Needed: 600 a year of the part that joins two folding propeller blades to a drone's motor.

Take the rotor's axis and the motor's flat top as datums. The top has an 11 mm recess, free for 1 mm of depth, and two M3 threads 8 mm either side of the axis. The blades pivot 23 mm either side, about axes parallel to the rotor's, each on a 6 mm sleeve round an M4 bolt that comes down through a cap above. The sleeve fills the whole height between this part's plate and the cap. Each root is 6 mm thick with an 8.5 mm end radius. It shares its gap with three 0.5 mm discs and a spring that works at 0.55 mm. The cap's screws pass down to the motor's threads.

Each blade must swing at least 95° either way, then stop. At 5,600 rpm each pulls outward with 1.6 kN; together they lift 130 N.

The two blades pull against each other through this part, so I mill it from 7075-T6. The plate is 5 mm thick and 19 mm wide. Its weakest section is at the 6.5 mm centre hole: 12.5 x 5 = 62 mm². If it carried the whole 1.6 kN without help from the cap, it would see 26 MPa of plain tension. The blade's middle is 6 mm above the plate's, so the pull would also bend it with up to 9.6 N m: 9,600 / (12.5 x 5² / 6) = 184 MPa more. That makes 210 MPa, still under half of the alloy's yield of about 500 MPa.

Two cross walls stand over the motor's screw holes and carry the cap. Their height is the blade stack: 6 + 3 x 0.5 + 0.55 = 8.05 mm. The sleeves are as long, so the bolts can be fully tightened on them, and the spring alone sets the blade's friction. The M4 threads are in the plate itself, so no nuts are needed below.

The walls are 8 mm thick with round ends, and a blade's neck meets them after 109°. That passes the 95° asked for and still gives a stop.

A 10.97 mm pilot centres the hub in the motor. It is 0.8 mm high, so it cannot touch the recess's floor.

CAD program (CadQuery, mm):

```python
"""Propeller hub."""

import cadquery as cq

CLEAR = {2.2: 2.5, 2.5: 2.9, 2.9: 3.3, 3: 3.4, 4: 4.5}  # clearance holes
BLADE_PIVOT, HUB_SCREW, HUB_W, HUB_T, HUB_WALL = 23, 8, 19, 5, 8
ROOT_T = 6
SHIM_T = 0.5
DISC_FITTED = 0.55
HUB_GAP = ROOT_T + 3 * SHIM_T + DISC_FITTED
HUB_PILOT_D = 10.97
HUB_PILOT_H = 0.8
HUB_PILOT_BORE = 6.5
BOTH = (1, -1)

hub = (
    cq.Workplane("XY")
    .slot2D(2 * BLADE_PIVOT + HUB_W, HUB_W)
    .extrude(HUB_T)
    .faces(">Z")
    .workplane(origin=(0, 0, 0))
    .pushPoints([(s * HUB_SCREW, 0) for s in BOTH])
    .slot2D(HUB_W - 1, HUB_WALL, 90)
    .extrude(HUB_GAP)
    .faces("<Z")
    .workplane(origin=(0, 0, 0))
    .circle(HUB_PILOT_D / 2)
    .extrude(HUB_PILOT_H)
    .faces(">Z")
    .workplane(origin=(0, 0, 0))
    .hole(HUB_PILOT_BORE)
    .pushPoints([(s * HUB_SCREW, 0) for s in BOTH])
    .hole(CLEAR[3])
    .pushPoints([(s * BLADE_PIVOT, 0) for s in BOTH])
    .hole(4)
)

result = hub
```
